- Needed: 800 a year, two to each tracked mower.
- Purpose: steadies one end of the rail from which a chain curtain hangs behind the cutter. The rail is welded to the rear guard only along its middle, so its ends stand free.
- Datum: the rear face and lower edge of an upright 4 mm steel knee in the chassis. The knee rises 151 mm from there.
- Rail end: an upright ear, from 98 to 158 mm behind the knee and from 57 to 35 mm below its lower edge. The arm lies flat against the ear's outer side.
- Load: a boot on the rail's end, 500 N down, 146 mm behind the knee.
- Exposed to flying grass, stones and rain.

Knee and ear can be joined by one flat piece on edge, so the arm is a laser-cut plate with no bends. It is 4 mm S235, welded at both ends.

It laps the ear by 28 mm, enough for a weld along the edges. From there it widens toward the knee, as the bending moment does: about 30 mm deep where it leaves the ear, and 60 mm at the knee.

Those depths are measured upright, but the arm climbs at about 36°, so the stress is reckoned on sections square to its run. Just ahead of the ear such a section is 26 mm deep and the boot's lever is 56 mm, so the stress is 500 × 56 / (4 × 26² / 6) = 62 MPa. Next to the knee, with 45 mm and a lever of 133 mm, it is 500 × 133 / (4 × 45² / 6) = 49 MPa. Both are far below the yield of 235 MPa.

The lower edge climbs from the rail to the knee's lower edge. Large radii at the change of depth avoid a notch, and the free corners are rounded by 4 mm.

The model, in FreeCAD:

```python
"""Guard arm. Carries an end of the rear chain rail from the knee.

x points ahead and z up. The knee's rear face is at x = 80 and its lower edge at z = 149; y = 0 is the middle of the plate.
"""

import FreeCAD as App
import Part
from FreeCAD import Vector

BODY_BOTTOM = 149
PANEL_T = 2
BULKHEAD_X = 80
DECK_X = 455
DECK_HALF_L = 440
CHAIN_RAIL_H = 22
GUARD_ROOM = 31
GUARD_X = DECK_X - DECK_HALF_L - GUARD_ROOM
REAR_RAIL_Z, GUARD_ARM_T, GUARD_ARM_LAP, GUARD_ARM_H = 92, 4, 28, 60


def flat(outline, t):
    """A plate about its middle plane, through corners (x, z) and rounded corners (x, z, radius)."""
    points = [Vector(p[0], -t / 2, p[1]) for p in outline]
    plate = Part.Face(Part.makePolygon(points + points[:1])).extrude(Vector(0, t, 0))
    for radius in sorted({p[2] for p in outline if len(p) == 3}):
        corners = [Vector(p[0], 0, p[1]) for p in outline if p[2:] == (radius,)]
        edges = [e for e in plate.Edges if any(e.CenterOfMass.distanceToPoint(c) < 1e-4 for c in corners)]
        plate = plate.makeFillet(radius, edges)
    return plate


front = GUARD_X - PANEL_T
rear, top = front - GUARD_ARM_LAP, REAR_RAIL_Z + CHAIN_RAIL_H

result = flat([(rear, REAR_RAIL_Z, 4), (front, REAR_RAIL_Z, 20), (BULKHEAD_X, BODY_BOTTOM), (BULKHEAD_X, BODY_BOTTOM + GUARD_ARM_H), (front, top + 8, 40), (rear, top, 4)], GUARD_ARM_T)
Part.show(result)
```
